A motor coil's wire ends need a post to be wound on, soldered to, and joined to a circuit board. Two serve each of twelve coils, so 2.4 million a year.

Take the face of the moulded insulator that holds the pin as datum. The pin is pressed into a blind hole there, 0.79 mm wide and 1.3 mm deep, in glass-filled plastic. The board's underside lies 1.8 mm above the datum. The board is 0.8 mm thick, with 1.0 mm holes, and is soldered on its far side. The wire is 0.48 mm thick over its enamel and goes twice round the pin under the board.

The pin holds the wire's end until it is soldered, then carries 1.5 A rms, with crests of 6.5 A. Resin later covers everything up to 4.4 mm above the datum.

The pin has to solder well and be formed by the million, so it is headed from C260 brass wire and tin plated.

It is 0.8 mm thick, which grips the 0.79 mm hole and passes the board with 0.1 mm all round. The 1.1 mm long foot is knurled, so it resists turning while the wire is wrapped.

One blow upsets a collar 1.3 mm across and 0.3 mm thick. It stops the pin at the right depth and keeps the wire off the plastic. Between collar and board 1.5 mm remains; two turns rising by 0.48 mm each take 1.44 mm. That spares only 0.06 mm, so the collar has to seat. With a foot as long as its hole is deep, a slightly long foot, or a shaving under it, would hold the collar off the plastic. The foot is therefore 0.2 mm shorter than the hole.

The total length is 1.1 + 1.8 + 0.8 + 0.5 = 4.2 mm. The last 0.5 mm stands out of the board for the solder fillet and stays inside the resin. Both ends are chamfered.

CAD program (CadQuery, mm):

```python
"""Coil pin. Its knurled foot, drawn smooth, is pressed into the insulator up to the collar.

Origin: the hole's floor, 1.3 below the datum; Z points to the board.
"""

import cadquery as cq

POST_H = 3.1
BOARD_REST_H = 4.9
PIN_D = 0.8
PIN_DEEP = 1.3
PIN_FREE = 0.2      # left below the foot, so that the collar seats first
PIN_COLLAR_D = 1.3
PIN_COLLAR_T = 0.3
RING_BOARD_T = 0.8
PIN_PROUD = 0.5
PIN_TOP = PIN_DEEP + BOARD_REST_H - POST_H + RING_BOARD_T + PIN_PROUD


def turned(points):
    """A half section (radius, z) revolved about Z."""
    return cq.Workplane("XZ").polyline(points).close().revolve(360, (0, 0), (0, 1))


def pin_section():
    r, collar, top, tip = PIN_D / 2, PIN_COLLAR_D / 2, PIN_DEEP + PIN_COLLAR_T, PIN_D / 5
    return [(0, PIN_FREE), (r - tip, PIN_FREE), (r, PIN_FREE + tip), (r, PIN_DEEP), (collar, PIN_DEEP), (collar, top), (r, top), (r, PIN_TOP - tip), (r - tip, PIN_TOP), (0, PIN_TOP)]


result = turned(pin_section())
```
